Please design the cover for the back of a prosthetic hand's palm. It closes over a control board with a radio and clamps the edge of the rubber palm skin.

Datum: x across, z up from the wrist coupling's lower end, y toward the back, seam at y = 0. The seam outline is 48 mm wide at z = 27 and runs from x = -43 to 39.5 at z = 95. The top edge meets the knuckle bar, an arch about 110 mm up in the middle.

The skin's lip, 1.4 mm thick, lies in front of the seam on a rail and must be squeezed to 1.2. The rail starts 2.7 mm or more inside the seam outline. On each side the lip carries two beads that lock behind the cover's edge. They are 1.5 mm high and 1.8 mm wide, lie about 3 mm inside the outline and run from z = 49 to 65 and from 67 to 93. Three M2 bosses end at y = 13.2, at (x, z) = (-31, 82), (25, 82) and (0, 32). An oval rubber key, 15 × 23 mm, sits at (-3, 76) with its seat at y = 20.4; its 3 mm stem presses a switch on the board. Keep the back within y = 28. Expect knocks and sweat. 600 a year.

The radio sits underneath, so the cover is plastic: PC-ABS, which also takes knocks. It is injection moulded as one open shell with a 1.5 mm wall, and its sides lean by 1.5° or more to leave the mould.

The edge ends at y = 0 and closes on the skin's rim. It is only 1.5 to 2 mm wide and the rail starts further in, so the edge itself cannot squeeze the lip. Three 1 mm ribs on each side, at z = 48, 66 and 94, do that: they also reach down to y = 0, but extend 5 mm in from the outline, over the rail, and stand clear of the beads. Between the ribs the lip is not squeezed; there its beads hook behind the edge and keep the skin from pulling out.

The screws sit at the bottom of wells that stand on the chassis bosses, with 1.2 mm of plastic under each head. Short M2 screws then do, and their heads stay below the skin.

The key lies in an oval recess with 0.1 mm play all round. An 8 mm hole lets its stem through, and the wall is thickened behind the recess. The top edge follows the knuckle bar with a 0.2 mm gap.

CAD program (FreeCAD, mm):

```python
"""Back cover."""

import math
import FreeCAD as App
import Part
from FreeCAD import Vector

DRAFT = 1
PALM_ROWS = ((27, -24, 24, -24, 24, 2, 2, 2), (34, -31, 27.5, -26, 23.7, 2.4, 2.2, 2.35), (45, -37.5, 32, -26, 23.1, 2.5, 2.9, 3.05), (58, -41, 35.7, -25.5, 22.3, 2.6, 3.7, 3.2),
             (76, -42, 38, -23.3, 21.3, 2.55, 4, 3.4), (95, -43.3, 39.5, -22.5, 20.5, 2.6, 4.2, 4.1), (118, -43.5, 39.5, -22.5, 15.5, 2.7, 4.2, 6))
SKIN_FOOT = PALM_ROWS[0][0]
COVER_WALL = 1.5
BAR_EDGE, BAR_ARCH = ((-50, 106.5), (-10, 111.5), (50, 103)), 150  # the lower edge of the knuckle bar
BUTTON_X = -3
BUTTON_Z = 76
BUTTON_W = 15
BUTTON_H = 23
BUTTON_SEAT = 20.4
BOSS_TOP = 13.2
COVER_RIBS = (48, 66, 94)
COVER_SCREWS, COVER_SEAT = [(-31, 82), (25, 82), (0, 32)], 1.2
BACKWARD = Vector(0, 1, 0)


def corners(*points):
    """The circles (x, y, r) that round a polygon's corners (x, y, radius), anticlockwise; r is negative in a hollow corner."""
    if sum(a[0] * b[1] - a[1] * b[0] for a, b in zip(points, points[1:] + points[:1])) < 0:
        points = points[::-1]
    circles = []
    for before, here, after in zip(points[-1:] + points[:-1], points, points[1:] + points[:1]):
        p, r = Vector(*here[:2]), here[2] if len(here) > 2 else 0.4
        u, v = (Vector(*before[:2]) - p).normalize(), (Vector(*after[:2]) - p).normalize()
        centre = p + (u + v) * (r / abs(u.cross(v).z))
        circles.append((centre.x, centre.y, math.copysign(r, v.cross(u).z)))
    return circles


def belt_edges(circles, grow=0.0, z=0.0):
    """Tangents and arcs round circles (x, y, r), anticlockwise."""
    rings = [(Vector(x, y, z), r + grow) for x, y, r in circles]
    spans = []
    for (a, ra), (b, rb) in zip(rings, rings[1:] + rings[:1]):
        heading = math.atan2((b - a).y, (b - a).x) + math.asin((ra - rb) / (b - a).Length)
        out = Vector(math.sin(heading), -math.cos(heading), 0)
        spans.append((a + out * ra, b + out * rb))
    edges = []
    for (a, b), (c, _), (centre, r) in zip(spans, spans[1:] + spans[:1], rings[1:] + rings[:1]):
        middle = centre + ((b - centre) + (c - centre)).normalize() * abs(r)
        edges += [Part.LineSegment(a, b).toShape(), Part.Arc(b, middle, c).toShape()]
    return edges


def belt(circles, grow=0.0, z=0.0):
    return Part.Wire(belt_edges(circles, grow, z))


def outline(circles, grow=0.0):
    return Part.Face(belt(circles, grow))


def drafted(circles, *levels, draft=DRAFT, full=0.0):
    """A prism along Z through the levels, which has its full size at z = full and tapers away from there."""
    return Part.makeLoft([belt(circles, -abs(z - full) * math.tan(math.radians(draft)), z) for z in levels], True, True)


def eased(rows, count):
    """Rows at even steps, on curves that pass through the given ones and never overshoot them."""
    steps = [math.hypot(b[0] - a[0], max(abs(v - u) for u, v in zip(a[1:], b[1:]))) for a, b in zip(rows, rows[1:])]
    rates = [[(v - u) / h for u, v in zip(a, b)] for a, b, h in zip(rows, rows[1:], steps)]
    slopes = [rates[0], *([2 * p * q / (p + q) if p * q > 0 else 0 for p, q in zip(a, b)] for a, b in zip(rates, rates[1:])), rates[-1]]
    out = []
    for i in range(count):
        s, k = i * sum(steps) / (count - 1), 0
        while k < len(steps) - 1 and s > steps[k]:
            s, k = s - steps[k], k + 1
        t, h = s / steps[k], steps[k]
        out.append([(1 + 2 * t) * (1 - t) ** 2 * a + t * (1 - t) ** 2 * h * p + t * t * (3 - 2 * t) * b + t * t * (t - 1) * h * q for a, b, p, q in zip(rows[k], rows[k + 1], slopes[k], slopes[k + 1])])
    return out


def reach(angle, a, b, n):
    """A point of the oval with half-axes a and b; n: 2 an ellipse, 4 nearly square."""
    c, s = math.cos(angle), math.sin(angle)
    r = (abs(c) ** n + abs(s) ** n) ** (-1 / n)
    return a * r * c, b * r * s


def spline(points, start, end):
    """The smooth cubic through the points at parameters 0, 1, 2..., with the derivatives start and end at its ends."""
    last = len(points) - 1
    ratios, slopes = [0.0], [start]
    for before, after in zip(points, points[2:]):
        ratios.append(1 / (4 - ratios[-1]))
        slopes.append(((after - before) * 3 - slopes[-1]) * ratios[-1])
    slopes.append(end)
    for k in range(last - 1, 0, -1):
        slopes[k] = slopes[k] - slopes[k + 1] * ratios[k]
    poles = [points[0], points[0] + start * (1 / 3)]
    for k in range(1, last):
        poles.append((points[k] + slopes[k] * (1 / 3)) * 2 - (points[k + 1] - slopes[k + 1] * (1 / 3)))
    poles += [points[-1] - end * (1 / 3), points[-1]]
    curve = Part.BSplineCurve()
    curve.buildFromPolesMultsKnots(poles, [4] + [1] * (last - 1) + [4], [float(k) for k in range(last + 1)], False, 3)
    return curve.toShape()


def palm(side, wall=0.0):
    """The front (side -1) or the back (side 1) of the palm as a solid. With a wall: the room inside it."""
    sections = []
    for z, x0, x1, y0, y1, n0, n1, n2 in eased(PALM_ROWS, 16):
        z -= 0.2 * bool(wall)
        flare = wall * (1 + 0.3 * max(0, 1 - (z - SKIN_FOOT) / 25))
        low, depth = -side * 0.5 * bool(wall), (y1 if side > 0 else -y0) - wall + 0.5 * bool(wall)
        lean, points = depth * math.tan(math.radians(1.5 * DRAFT)), []
        for k in range(21):
            u, v = reach(k * math.pi / 20, 1, 1, n2 if side > 0 else n1 if k < 10 else n0)
            points.append(Vector(((x1 if k < 10 else -x0) - flare - lean * v) * u, low + side * depth * round(v, 9), z))
        ways = [Vector(-lean, way * side * depth, 0).normalize() * (points[1] - points[0]).Length for way in (1, -1)]
        sections.append(Part.Wire([spline(points, *ways), Part.LineSegment(points[-1], points[0]).toShape()]))
    return Part.makeLoft(sections, True, False, False, 8)


def palm_row(z):
    rows = eased(PALM_ROWS, 60)
    a, b = next((a, b) for a, b in zip(rows, rows[1:]) if b[0] >= z)
    return [u + (v - u) * (z - a[0]) / (b[0] - a[0]) for u, v in zip(a, b)]


def arch_outline():
    left, crown, right = BAR_EDGE
    return corners((*crown, BAR_ARCH), right, (right[0], 140), (left[0], 140), left)


def front(y):
    """The plane of the front view (x, z) at that y; its normal points out of the palm."""
    return App.Placement(Vector(0, y, 0), App.Rotation(Vector(1, 0, 0), 90))


def above_arch(rise, y0=-40, y1=40):
    """All that lies above the knuckle bar's lower edge, raised by rise."""
    face = outline(arch_outline()).translated(Vector(0, rise, 0))
    return face.transformed(front(y0).toMatrix()).extrude(Vector(0, y1 - y0, 0))


def key_outline(y, grow=0.0):
    centre = Vector(BUTTON_X, y, BUTTON_Z)
    ellipse = Part.Ellipse(centre + Vector(0, 0, BUTTON_H / 2 + grow), centre + Vector(BUTTON_W / 2 + grow, 0, 0), centre)
    return Part.Face(Part.Wire([ellipse.toShape()]))


room = palm(1, COVER_WALL)
room = room.cut([Part.makeCone(3.2, 3.45, 14, Vector(x, BOSS_TOP, z), BACKWARD) for x, z in COVER_SCREWS])
# ribs that press the skin's lip onto the rail
for z in COVER_RIBS:
    for edge, side in ((palm_row(z)[1], 1), (palm_row(z)[2], -1)):
        rib = corners((edge - 3 * side, z - 0.5), (edge + 5 * side, z - 0.5), (edge + 5 * side, z + 0.5), (edge - 3 * side, z + 0.5))
        room = room.cut(drafted(rib, -22, 0, draft=-0.6 * DRAFT).transformed(front(0).toMatrix()))
room = room.cut(key_outline(BUTTON_SEAT - 1.3, 1.2).extrude(BACKWARD * 4))

cover = palm(1).cut(room)
cover = cover.cut(above_arch(-0.2))
cover = cover.cut(key_outline(BUTTON_SEAT, 0.1).extrude(BACKWARD * 4))
cover = cover.cut(Part.makeCylinder(4, 2, Vector(BUTTON_X, BUTTON_SEAT - 2, BUTTON_Z), BACKWARD))
for x, z in COVER_SCREWS:
    cover = cover.cut(Part.makeCylinder(1.1, COVER_SEAT, Vector(x, BOSS_TOP, z), BACKWARD))
    cover = cover.cut(Part.makeCone(2.15, 2.4, 14, Vector(x, BOSS_TOP + COVER_SEAT, z), BACKWARD))

result = cover.removeSplitter()
Part.show(result)
```
